Forty lids a year are needed to close the battery bays in the deck of a heavy transfer cart, flush with the deck so that nobody trips. The opening is 923 by 803 mm with 31.5 mm corners, and a ledge 9.53 mm below the deck's surface reaches 36.5 mm in from its edge; from the centre, the ledge has M8 threads at 0 and ±380 mm along the length and ±380 across, and two stiffening bars, 700 by 10 by 60 mm, will be welded under the lid across its width, 150 mm either side of the centre. A person with tools, 2 kN in all, may stand anywhere on it, and fitters take it off with a hoist to reach the cells.

Flush means exactly as thick as the ledge is deep, so the lid is 9.53 mm S235 plate, laser cut to 920 by 800 mm with 30 mm corners. That leaves a gap of 1.5 mm all round.

The widest field, between the two bars, is 290 mm. With 2 kN in its middle, a strip 300 mm wide sees 2,000 × 290 / 4 / (300 × 9.53² / 6) = 32 MPa, so the plate needs nothing more.

Six 9 mm holes match the ledge's threads, countersunk to 18 mm so that M8 heads lie flush. The plate weighs 55 kg, too much to pry out by hand. Two M10 threads, 380 mm either side of the centre, take eye bolts for the hoist, and are plugged in use.

The model, in CadQuery:

```python
"""Hatch."""

import cadquery as cq

T10 = 9.53
SIDES = (1, -1)  # either side of the lid's centre
HATCH_L = 920
HATCH_W = 800
HATCH_R = 30
HATCH_SCREW_X, HATCH_SCREW_Y = (-380, 0, 380), 380

result = (
    cq.Workplane("XY")
    .box(HATCH_L, HATCH_W, T10, centered=(True, True, False))
    .edges("|Z")
    .fillet(HATCH_R)
    .faces(">Z")
    .workplane(origin=(0, 0, T10))
    .pushPoints([(x, s * HATCH_SCREW_Y) for s in SIDES for x in HATCH_SCREW_X])
    .cskHole(9, 18, 90)
    .faces(">Z")
    .workplane(origin=(0, 0, T10))
    .pushPoints([(s * HATCH_SCREW_X[-1], 0) for s in SIDES])
    .hole(10)  # for eye bolts to lift it, plugged in use
)
```
